We need a piece that closes a pool robot's hollow carrying handle from below and keeps the lid's hinges in their bearings. Datum: x from the centre plane, y rearward from midway between the axles, z up from the ground line.

- Shell bosses, piloted for 2.9 mm screws: feet at z 204.6 at (0, -161), (±72, -154), (±106, -104); feet at z 202 at (±89, -122). The last two screws also hold the finger well, which lies against z 199.5.
- The hand hole's funnel passes through: corners (0, -150.7), (±84, -138), (±69.5, -114) at its foot, z 199.5, rounded to radii of 480, 6.5 and 22.5 mm, plus a 2.2 mm wall. It widens upward, to corners (0, -151.1), (±87.2, -138), (±70.2, -110.5) at z 219.
- The shell's inside runs here through about (0, -176), (±96, -164), (±113, -150).
- Hinges 16 mm wide at x ±106 turn on 3.9 mm trunnions, 4 mm long each side, axis y -90, z 204. Their bearings are open downward.
- Two foam floats, 54 × 13 × 10 mm, lie on top at (±33, -158), each turned 5°, outer end rearward.
- Behind the hand hole a 2 mm lead drops past this piece at about (80, -104), and the keypad's wire seals hang down to z 198 from y -96 rearward.

Fingers pull up with 150 N. Sun and pool water; 20,000 a year.

The fingers press this piece upward, so I let it bear on the shell's bosses: the 150 N then goes into them as compression and does not pull on the screws.

It is a flat 2.5 mm frame in ASA, which stands sun, injection moulded and drawn straight up and down. Ribs 8 mm high run along the bar and past both ends of the hand hole. Behind the hole only a narrow strip is left, so it gets a rib of its own below.

At the five higher bosses the plate rises in cups 2.6 mm deep. A 2.9 mm screw's head is 2.4 mm high, so it sinks in and the fingers don't feel it.

The frame's top at z 202 passes 0.05 mm under the trunnions and shuts them in. Each tab there is a fork with a 17.2 mm slot for the 16 mm hinge, and has ribs 8 and 9 mm deep below. The cut-out round the funnel leaves 0.7 mm at the funnel's foot. The funnel widens upward, so behind the hole only about 0.25 mm is left at the frame's top; it still clears, and the screw holes' 0.2 mm of play lets the frame settle round it.

The model, in CadQuery:

```python
"""Handle grip."""

from math import atan2, cos, radians, sqrt, tan
import cadquery as cq

SIDES = (-1, 1)
DRAFT = 1
WALL = 2.7
CABIN = [
    [(0, -136, 224.5), (33, -135, 224), (62, -134, 223), (80, -132, 221.5), (94, -128, 220.5), (105, -118, 219.5), (110, -101, 219), (111, -77, 218), (112, -44, 217), (112, 10, 214.5), (112, 100, 207), (112, 230, 195)],
    [(0, -157, 220.5), (35, -156, 220), (68, -153, 218.7), (89, -149, 217), (105, -141, 214.3), (118, -128, 210), (127, -106, 203), (131, -79, 199), (135, -44, 196), (138, 10, 188), (141, 100, 178), (141, 230, 170)],
    [(0, -176.5, 215.5), (38, -175, 215.2), (74, -170.5, 213.2), (97, -164, 211.2), (115, -151, 206), (127.5, -135, 196.5), (135.5, -110, 180), (142, -80, 166), (148, -44, 156), (154, 10, 150), (156.5, 100, 149), (156.5, 230, 149)],
    [(0, -192, 110), (40, -192, 110), (78, -191, 110), (102, -185, 110), (122, -170, 110), (135, -148, 110), (143, -116, 110), (146, -82, 110), (151, -44, 110), (156, 10, 110), (157.8, 100, 110), (157.8, 230, 110)],
]
CLEAR_S = 3.3
HAND_HOLE_R = (480, 6.5, 22.5)
HAND_HOLE_FOOT, COLLAR = [(0, -150.7), (84, -138), (69.5, -114)], 2.2
GRIP_Z, GRIP_T = 199.5, 2.5
GRIP_SCREWS, GRIP_CUP = [(0, -161), (-72, -154), (72, -154), (-106, -104), (106, -104)], 2.6
WELL_SCREWS = [(side * 89, -122) for side in SIDES]
HINGE_X = 106
HINGE_Y = -90
HINGE_W = 16


def both(half):
    """A row of points from the middle outward, completed by its mirror image."""
    return [(-p[0], *p[1:]) for p in half[:0:-1]] + list(half)


def outline(points):
    """A closed wire: a spline through the points, then a straight line back."""
    spline = cq.Edge.makeSpline(points, parameters=list(range(len(points))))
    return cq.Wire.assembleEdges([spline, cq.Edge.makeLine(points[-1], points[0])])


def inset(net, depth, inside):
    """A net of points moved by depth toward the side of a point inside."""
    net = [[cq.Vector(p) for p in row] for row in net]
    ways = lambda line, k: [(b - a).normalized() for a, b in zip(line[max(k - 1, 0):k + 1], line[max(k - 1, 0) + 1:k + 2])]
    facets = lambda i, j: [u.cross(v).normalized() for u in ways(net[i], j) for v in ways([row[j] for row in net], i)]
    i, j = len(net) // 2, len(net[0]) // 2
    sign = 1 if facets(i, j)[0].dot(cq.Vector(inside) - net[i][j]) > 0 else -1

    def moved(i, j):
        normal = sum(facets(i, j), cq.Vector()).normalized()
        return net[i][j] + normal * (sign * depth / sqrt(min(normal.dot(n) for n in facets(i, j))))

    return [[moved(i, j) for j in range(len(net[0]))] for i in range(len(net))]


def level(row, z, narrow=1.0):
    return [cq.Vector(p.x * narrow, p.y * narrow, z) for p in row]


def banded(*bands):
    """A solid from bands of rails: smooth within a band, creased between bands, flat at both ends."""
    bands = [[outline(rail) for rail in band] for band in bands]
    # only the sides of each band, without any level end faces
    sides = [f for band in bands for f in cq.Solid.makeLoft(band).Faces() if f.BoundingBox().zlen > 0.1]
    ends = [cq.Face.makeFromWires(bands[0][0]), cq.Face.makeFromWires(bands[-1][-1])]
    return cq.Solid.makeSolid(cq.Shell.makeShell(sides + ends)).fix()


def lean(height, angle=DRAFT):
    return abs(height) * tan(radians(angle))


def posts(points, d, z, height):
    """Round posts, d across at z, that taper upward."""
    post = cq.Solid.makeCone(d / 2, d / 2 - lean(height), height)
    return cq.Workplane("XY", origin=(0, 0, z)).pushPoints(points).eachpoint(lambda loc: post.moved(loc))


def cornered(points, z, radii=0, grow=0):
    """A level polygon, given anticlockwise, with rounded corners, grown all round."""
    points = [cq.Vector(*p, z) for p in points]
    radii = radii if isinstance(radii, (tuple, list)) else [radii] * len(points)
    edges, ends = [], []
    for before, p, after, r in zip(points[-1:] + points, points, points[1:] + points[:1], radii):
        u, v = (p - before).normalized(), (after - p).normalized()
        turn = atan2(u.cross(v).z, u.dot(v))
        out = (u + v).cross(cq.Vector(0, 0, 1)).normalized()
        p, side = p + out * (grow / cos(turn / 2)), 1 if turn > 0 else -1
        r = max(r + side * grow, 0.4) if r else 0
        reach = r * tan(abs(turn) / 2)
        ends.append((p - u * reach, p + v * reach))
        edges.append([cq.Edge.makeThreePointArc(p - u * reach, p - out * (side * r * (1 / cos(turn / 2) - 1)), p + v * reach)] if r else [])
    return cq.Wire.assembleEdges([e for arc, (_, a), (b, _) in zip(edges, ends, ends[1:] + ends[:1]) for e in (*arc, cq.Edge.makeLine(a, b))])


def ring_of(half):
    """The corners of a symmetric outline, from those of its right half; the first or last may lie on the centre line."""
    return list(half) + [(-x, y) for x, y in half[::-1] if x]


def pad(x, y, z0, z1):
    """A rib between limits at z0 that tapers toward z1."""
    width, depth, slim = abs(x[1] - x[0]), abs(y[1] - y[0]), 2 * lean(z1 - z0)
    return (
        cq.Workplane("XY", origin=((x[0] + x[1]) / 2, (y[0] + y[1]) / 2, z0))
        .rect(width, depth)
        .workplane(offset=z1 - z0)
        .rect(width - slim, depth - slim)
        .loft(ruled=True)
    )


def cabin(depth=0.0):
    top, shoulder, crease, foot = inset([both(rail) for rail in CABIN], depth, (0, 0, 120))
    return banded([level(top, 240, 0.9), top], [top, shoulder, crease], [crease, level(foot, 110)])


def hand_ring(half, z, grow=0.0):
    front, corner, rear = HAND_HOLE_R
    return cornered(ring_of(half), z, (front, corner, rear, rear, corner), grow)


def make_handle_grip():
    """Closes the handle from below, and shuts the hinges' trunnions into their bearings."""
    top, back, reach = GRIP_Z + GRIP_T, -105.6, HINGE_W / 2 + 2.4
    hinges = [(s * HINGE_X, 0) for s in SIDES]
    grip = cq.Workplane("XY", origin=(0, -180, GRIP_Z)).box(226, back + 180, GRIP_T, centered=(True, False, False))
    grip = grip.union(
        cq.Workplane("XY", origin=(0, -112, GRIP_Z))
        .pushPoints(hinges)
        .box(2 * (reach + 1.8), HINGE_Y + 5 + 112, GRIP_T, centered=(True, False, False))
    )
    grip = grip.union(posts(GRIP_SCREWS, 9.6, top, GRIP_CUP))

    # ribs on top: along the bar and past both ends of the hand hole; below: behind the hole, under each trunnion and round its screw
    bar = both([(0, -169.5), (36, -168), (74, -163.5), (97, -149)])
    strip = [(x, y - 0.9) for x, y in bar] + [(x, y + 0.9) for x, y in bar[::-1]]
    for s in SIDES:
        grip = grip.union(pad((s * 95.5, s * 97.5), (-150, HINGE_Y - 6.6), top, top + 8))
    grip = grip.union(cq.Solid.makeLoft([cornered(strip, z, 0, -lean(z - top)) for z in (top, top + 8)], True))
    for s in SIDES:
        for x in (s * HINGE_X - reach, s * HINGE_X + reach):
            grip = grip.union(pad((x - 1.4, x + 1.4), (-111.6, HINGE_Y + 4.6), GRIP_Z, GRIP_Z - 9))
        for y in (-109.2, -99):
            grip = grip.union(pad((s * HINGE_X - reach, s * HINGE_X + reach), (y - 1, y + 1), GRIP_Z, GRIP_Z - 8))
    grip = grip.union(pad((reach - HINGE_X, HINGE_X - reach), (back - 2.2, back - 0.2), GRIP_Z, GRIP_Z - 8))

    grip = grip.intersect(cq.Workplane(obj=cabin(WALL + 0.5)))
    grip = grip.cut(cq.Solid.extrudeLinear(hand_ring(HAND_HOLE_FOOT, GRIP_Z - 1, COLLAR + 0.7), [], cq.Vector(0, 0, 8)))
    grip = grip.cut(
        cq.Workplane("XY", origin=(0, HINGE_Y - 7.6, GRIP_Z - 1))
        .pushPoints(hinges)
        .box(HINGE_W + 1.2, 13.6, GRIP_T + 2, centered=(True, False, False))
    )
    grip = grip.cut(posts(GRIP_SCREWS, 6.2, GRIP_Z, GRIP_CUP))
    return grip.cut(
        cq.Workplane("XY", origin=(0, 0, top))
        .pushPoints(GRIP_SCREWS + WELL_SCREWS)
        .circle(CLEAR_S / 2)
        .extrude(20, both=True)
    )


result = make_handle_grip()
```
